The controller pack that our haptic gloves hang on needs its outer cover. The chassis is a floor with two side walls, 300 mm apart over their outsides. Datum: the middle of the floor's outer face, x across, y up the wearer's back, z away from the wearer. Each wall is 440 mm long in y and 118 mm deep in z, with outer corners of 30 mm radius. At z = 118 the walls carry inward tabs, 20 mm wide, with M4 nuts at x = ±138, y = ±120.

Everything else between the walls is open: back, top and bottom. Inside, up to 32 W turns to heat, most of it on the valves' driver boards, from y = -37 to 147. The side walls have air slots from y = -60 to 90. The pack gets leaned on and bumped against door frames, and its wearer carries every gram. One a set, 100 sets a year; it comes off for service.

One strip can close back, top and bottom if it follows the side walls, so the cover is a single sheet, 300 mm wide, rolled to 30 mm inside radius at both ends. Separate end plates would add seams and screws.

I use 5052 aluminium, 1.5 mm thick, which takes such a radius easily. The flat blank is about 653 mm long and the cover weighs 0.75 kg; steel would weigh nearly three times as much. At 100 a year it is laser cut, rolled and powder coated, without a press tool. The large radii also leave no sharp corner at top and bottom to catch on a door frame. The side edges and the four corners beside the floor stand out past the chassis's 3 mm bends, where square ones could snag or cut a hand. So those corners have a 3 mm radius too, and all cut edges are rounded by about 0.5 mm on the flat blank, ahead of rolling and coating.

Four holes of 4.5 mm meet the M4 nuts, with 0.5 mm of play for the rolled shape. It lifts off straight back after four screws.

Three columns of seven slots, 50 by 4 mm, lie between y = -155 and -95, below the warm boards. They are also below the walls' slots, so warm air from the lower boards can rise and draw fresh air in. The upper boards reach 57 mm above the walls' top slots, though, and the closed top would shut their warm air in. So the same 21 slots come again between y = 95 and 155, the highest 8 mm above the boards, and let it out. They also take 17 g off.

The part in CadQuery (millimetres):

```python
"""Pack cover. Here x runs up the pack (the brief's y) and y across it (the brief's -x); origin and z are the brief's."""

import cadquery as cq

PACK_W = 300
PACK_H = 440
PACK_D = 118
PACK_R = 30
SHEET = 1.5
CORNER_R = 3  # as the chassis's bends
PACK_SCREWS = [(x, y) for x in (-138, 138) for y in (-120, 120)]


def spaced(count, pitch):
    return [(k - (count - 1) / 2) * pitch for k in range(count)]


COVER_VENTS = [(x, y) for x in spaced(7, 10) for y in (-70, 0, 70)]
OUTER_R = PACK_R + SHEET


def cover_openings():
    return (
        cq.Workplane("XY", origin=(0, 0, PACK_D))
        .pushPoints([(y, x) for x, y in PACK_SCREWS])
        .circle(2.25)
        .pushPoints([(x + middle, y) for middle in (-125, 125) for x, y in COVER_VENTS])  # air comes in below the boards, and leaves at the top
        .slot2D(50, 4, 90)
        .extrude(SHEET)
    )


cover = (
    cq.Workplane("XZ")
    .moveTo(-PACK_H / 2, 0)
    .lineTo(-PACK_H / 2, PACK_D - PACK_R)
    .tangentArcPoint((PACK_R, PACK_R))
    .lineTo(PACK_H / 2 - PACK_R, PACK_D)
    .tangentArcPoint((PACK_R, -PACK_R))
    .lineTo(PACK_H / 2, 0)
    .lineTo(PACK_H / 2 + SHEET, 0)
    .lineTo(PACK_H / 2 + SHEET, PACK_D - PACK_R)
    .tangentArcPoint((-OUTER_R, OUTER_R))
    .lineTo(PACK_R - PACK_H / 2, PACK_D + SHEET)
    .tangentArcPoint((-OUTER_R, -OUTER_R))
    .lineTo(-PACK_H / 2 - SHEET, 0)
    .close()
    .extrude(PACK_W / 2, both=True)
)
cover = cover.edges("|X").edges("<Z").fillet(CORNER_R)  # beside the floor; all cut edges are also rounded by about 0.5 on the flat blank

result = cover.cut(cover_openings())
```
